A machine's head hangs on a 30 mm faceplate that leans back 30 degrees from vertical. One of these bars supports each side of the plate within a welded body. The datum is the bar's lower front edge, 790 mm above the floor; distances run up the slope.

- The lower end stands on a post with a level top. The body's top, under a lid, is level at 1,440 mm.
- A side plate touches the outer side, 325.2 mm from the body's middle. A rail meets the back near the top.
- Faceplate screws: M12, at 43.7, 264.7, 485.7 and 706.7 mm, 306.2 mm from the body's middle. They reach 23 mm behind the plate.
- A 10 mm dowel at 120.7 mm reaches 22 mm behind the plate and must stay in the bar.
- Both bars must give the plate one flat seat after welding.
- Load: a head of about 300 kg.
- 120 bars a year.

Welding pulls a body out of true, and the faceplate needs two bars in one plane. So each bar is sawn from solid S235 with stock on its front and welded in. Then both are faced, tapped and reamed in one setting.

The finished section is 38.1 mm square. It gives the M12 screws all 23 mm of thread, about 13 turns; a 5 mm tube wall would hold fewer than three and leave nothing to face. The threads run right through, so chips fall out at the back.

Both ends are cut level, 30 degrees off square. The lower one sits flat on its post and the upper one ends flush with the body's top, clear of the lid.

The dowel hole is reamed to 9.98 mm, so the pin stays put. Along the slope the head pulls 300 x 9.81 x cos 30 = 2,550 N. If the two dowels took it all, each would press on its bar with 1,275 / (10 x 22) = 5.8 MPa.

The part in CadQuery (millimetres):

```python
"""Slope bar. The origin is on the front face, 240.7 mm up the slope from the lower front edge; y runs up the slope, z out of the front."""

import math
import cadquery as cq


def sin(angle):
    return math.sin(math.radians(angle))


def cos(angle):
    return math.cos(math.radians(angle))


KNEE_Z = 812
TOP_Z = 1440
LEAN = 30
SHOULDER_Z = 790
SLOPE_BAR = 38.1
TOOL_UP, FACE_PROUD = 228, 8
FACE_T = 30
HEAD_Z = KNEE_Z + TOOL_UP * cos(LEAN) + FACE_PROUD * sin(LEAN)
FACE_SCREW_Y = [-197 + 221 * k for k in range(4)]
FACE_DOWEL_Y = -120
FACE_DOWEL_TIGHT = 9.98
SLOPE_BAR_ENDS = [(z - HEAD_Z + FACE_T * sin(LEAN)) / cos(LEAN) for z in (SHOULDER_Z, TOP_Z)]

low, high = SLOPE_BAR_ENDS
slant = SLOPE_BAR * sin(LEAN) / cos(LEAN)

bar = (
    cq.Workplane("YZ")
    # both ends are cut level
    .polyline([(low, 0), (high, 0), (high + slant, -SLOPE_BAR), (low + slant, -SLOPE_BAR)])
    .close()
    .extrude(SLOPE_BAR / 2, both=True)
    .copyWorkplane(cq.Workplane("XY"))
    .pushPoints([(0, y) for y in FACE_SCREW_Y])
    .hole(12)
    .copyWorkplane(cq.Workplane("XY"))
    .pushPoints([(0, FACE_DOWEL_Y)])
    .hole(FACE_DOWEL_TIGHT)
)

result = bar
```
